We need 32,000 of these a year: the pipe that carries spray liquid from a drone's motor pod down to its nozzle valve. The datum is the flat underside of the pod, where an 18 mm hole is flanked by two holes for 2.9 mm tapping screws, 15 mm either side of the centre. From above, a hose elbow screws in with an M12 × 1 thread 8 mm long and an O-ring; from below, a 42 g valve does the same. A rod antenna hangs 85 mm down beside it, and the valve has to start below the antenna's end. Liquid is at 3 bar, with farm chemicals and knocks from crops.

One moulding in PA6-GF30 serves as both pipe and bracket. It is 97 mm long, which puts the valve 12 mm below the antenna's tip. A 24 × 40 mm flange, 3.5 mm thick, spreads a knock on the nozzle over the two screws.

The outside tapers from 18 mm at the flange to 16 mm at the valve, so it draws from the mould. The bore is cored from both ends and narrowest in the middle, at 9.8 mm, which halves the length of each core. Both ends are then drilled and tapped M12 × 1, 10 mm deep, for the 8 mm threads. At the lower end that leaves 2 mm of wall outside the thread, ample for 3 bar; a hard sideways knock is the load to test.

The model, in build123d:

```python
"""Nozzle stalk."""

import math
from collections import namedtuple
from functools import cache
from build123d import *

Hole = namedtuple("Hole", "at along d depth tap ream pitch pointed", defaults=(0, False, None, False))
UP, DOWN = (0, 0, 1), (0, 0, -1)
SIDES = (1, -1)
DRAFT = 1.0
STALK_D, STALK_L, STALK_THREAD, STALK_FLANGE_T, STALK_SCREW_Y = 17, 97, 12, 3.5, 15


def tan(degrees):
    return math.tan(math.radians(degrees))


def oblong(length, width, radius, x=0, y=0):
    return [(x + a * length / 2, y + b * width / 2, radius) for a, b in ((1, 1), (-1, 1), (-1, -1), (1, -1))]


def outline(corners, inset=0, z=0, at=Location()):
    """The sketch of an outline, drawn in by inset, at height z of a place."""
    points, arcs = [Vector(x, y, z) for x, y, _ in corners], []
    for k, (point, (_, _, radius)) in enumerate(zip(points, corners)):
        before, after = (point - points[k - 1]).normalized(), (points[(k + 1) % len(points)] - point).normalized()
        turn = math.atan2(before.cross(after).Z, before.dot(after))
        inward = Vector(UP).cross(before + after).normalized()
        point = point + inward * (inset / math.cos(turn / 2))
        radius = max(radius - math.copysign(1, turn) * inset, 0.3) if radius else 0
        reach = radius * abs(math.tan(turn / 2))
        arcs.append((point - before * reach, point + inward * math.copysign(radius / math.cos(turn / 2) - radius, turn), point + after * reach))
    edges = []
    for k, arc in enumerate(arcs):
        edges += [Edge.make_line(arcs[k - 1][2], arc[0])] + ([Edge.make_three_point_arc(*arc)] if corners[k][2] else [])
    return Face(Wire(edges)).moved(at)


def lofted(corners, levels, at=Location(), mode=Mode.ADD):
    """An outline carried through levels (z, inset)."""
    loft([outline(corners, inset, z, at) for z, inset in levels], ruled=True, mode=mode)


def drafted(corners, z0, z1, parting=None, draft=DRAFT, at=Location(), mode=Mode.ADD):
    """An outline that is full size at the parting (z0 if none is named) and leans in from there."""
    parting = z0 if parting is None else parting
    lofted(corners, [(z, abs(z - parting) * tan(draft)) for z in sorted({z0, parting, z1})], at, mode)


def turned(profile, at=(0, 0, 0), along=UP, mode=Mode.ADD):
    plane = Plane(at, z_dir=along)
    sketch = Face(Wire.make_polygon([plane.from_local_coords((r, 0, z)) for r, z in profile]))
    return revolve(sketch, Axis(at, along), mode=mode)


def boss(at, along, d, length, draft=DRAFT, mode=Mode.ADD):
    turned([(0, 0), (d / 2, 0), (d / 2 - length * tan(draft), length), (0, length)], at, along, mode)


def bore(at, along, d, depth, draft=0):
    boss(at, along, d, depth, draft, Mode.SUBTRACT)


def tap_drill(hole):
    return round(hole.d - (hole.pitch or {3: 0.5, 4: 0.7, 5: 0.8, 6: 1.0}[hole.d]), 2)


def drilled(holes):
    cuts = []
    for hole in holes:
        profile = [(hole.d / 2, hole.depth)]
        if hole.tap:
            core = tap_drill(hole) / 2
            profile = [(hole.d / 2, hole.tap), (core, hole.tap), (core, hole.depth - 0.6 * core)]
        cuts.append(turned([(0, 0), (hole.d / 2, 0), *profile, (0, hole.depth + 0.3 * hole.d * hole.pointed)], hole.at, hole.along, Mode.PRIVATE))
    add(cuts, mode=Mode.SUBTRACT)


STALK_HOLES = [Hole((0, 0, 0), DOWN, STALK_THREAD, 16, 10, pitch=1.0), Hole((0, 0, -STALK_L), UP, STALK_THREAD, 16, 10, pitch=1.0)]


@cache
def stalk_moulding():
    with BuildPart() as stalk:
        drafted(oblong(24, 2 * STALK_SCREW_Y + 10, 9), 0, -STALK_FLANGE_T, draft=2)
        boss((0, 0, 0), DOWN, STALK_D + 1, STALK_L, 0.6)
        for along in (UP, DOWN):
            bore((0, 0, -STALK_L / 2), along, STALK_THREAD - 2.2, STALK_L / 2, -0.6)
        for s in SIDES:
            bore((0, s * STALK_SCREW_Y, 0), DOWN, 3.2, STALK_FLANGE_T)
    return stalk.part


with BuildPart() as stalk:
    add(stalk_moulding())
    drilled(STALK_HOLES)

result = stalk.part
```
